One hydraulic cylinder closes and lifts the clamping beam of a folding machine. This part closes the cylinder's lower end and lets it rock on a pin. Sizes run from the pin's axis.
- Pin: 25 mm, held in two cheeks 130 mm apart, in two bought bushes 25 × 32 × 30 mm.
- Barrel: 75 mm outside, 63 mm bore, square to the pin; it begins 25 mm from the axis. The piston comes to rest on this part there, and oil must be able to start it again. Its face has a recess 44 mm across.
- Hose: G3/8 banjo, 28 mm across, on the upper side.
- Oil at 85 bar to close. Lifting at 120 bar pulls the barrel away with 27.7 kN.
- The cylinder rocks through about 8 degrees; the oil tank's lid lies 55 mm below the axis.
- 150 a year.

This base has to be a bearing, a pressure wall and an oil port within a short length. It is a block of S355, which welds well to the barrel, sawn from flat bar and milled to 129 × 88 × 52 mm. That leaves 0.5 mm to each cheek.

The bushes sit at the two ends, so the load enters the pin right beside the cheeks. They see 27,700 / (2 × 25 × 30) = 18 MPa. Between them the bore opens to 26 mm and clears the pin.

A recess 75.4 mm across and 2 mm deep centres the barrel for welding. The port lies 11 mm from the axis toward the barrel. Its 8 mm way turns up to the floor 22 mm off centre, where half its mouth opens into the piston's recess, so oil gets under a resting piston. About 7 mm of steel stays between this way and the pin's bore.

With 11 mm bevels the lower corners reach 46 mm from the axis, clear of the lid at any angle.

The part in OpenSCAD (millimetres):

```openscad
// Clamp cylinder base. A block that rocks between the drive cheeks; the barrel is welded into its recess

$fn = 96;

DRIVE_GAP = 130;
BARREL_D = 75;
PIN_D = 25;
PIN_SEAT = 32;
CLEVIS_BEVEL = 11;
ANCHOR_T = 30;
OIL_WAY_D = 8;
CLAMP_FLOOR = 25;
CLAMP_PORT = [44, 11];  // y of the mouth, z of the axis
CLAMP_OIL_WAY = 22;
BARREL_RECESS = 2;
PORT_DEPTH = 13;
G38 = [16.66, 1.337];  // diameter, pitch

w = DRIVE_GAP / 2 - 0.5;
r = CLAMP_PORT[0];
top = CLAMP_FLOOR + BARREL_RECESS;
eps = 0.01;

function tap_drill(d, pitch) = round(4 * (d - pitch)) / 4;

// A hole from the origin up along z; a blind one ends in a drill point.
module drill(d, depth, blind = false) {
    rotate_extrude()
        polygon([
            [0, -eps],
            [d / 2, -eps],
            [d / 2, depth],
            [0, depth + (blind ? 0.3 * d : 0)]
        ]);
}

// A port's thread and its tapping hole.
module port(thread) {
    drill(thread[0], PORT_DEPTH);
    drill(tap_drill(thread[0], thread[1]), PORT_DEPTH + 3, blind = true);
}

module block() {
    rotate([90, 0, 90])
        linear_extrude(2 * w, center = true)
            polygon([
                [r - CLEVIS_BEVEL, -CLAMP_FLOOR],
                [r, CLEVIS_BEVEL - CLAMP_FLOOR],
                [r, top],
                [-r, top],
                [-r, CLEVIS_BEVEL - CLAMP_FLOOR],
                [-(r - CLEVIS_BEVEL), -CLAMP_FLOOR]
            ]);
}

module clamp_base_ways() {
    z = CLAMP_PORT[1];
    translate([0, r, z])
        rotate([90, 0, 0]) {
            port(G38);  // G3/8 port
            drill(OIL_WAY_D, r - CLAMP_OIL_WAY, blind = true);
        }
    translate([0, CLAMP_OIL_WAY, CLAMP_FLOOR])
        rotate([180, 0, 0])
            drill(OIL_WAY_D, CLAMP_FLOOR - z + 2, blind = true);
}

difference() {
    block();

    // Pin bore, with a seat at each end
    translate([-w, 0, 0])
        rotate([0, 90, 0])
            drill(PIN_D + 1, 2 * w);
    for (s = [-1, 1])
        translate([s * w, 0, 0])
            rotate([0, -90 * s, 0])
                drill(PIN_SEAT, ANCHOR_T + 1);

    // Barrel recess
    translate([0, 0, top])
        rotate([180, 0, 0])
            drill(BARREL_D + 0.4, BARREL_RECESS);

    clamp_base_ways();
}
```
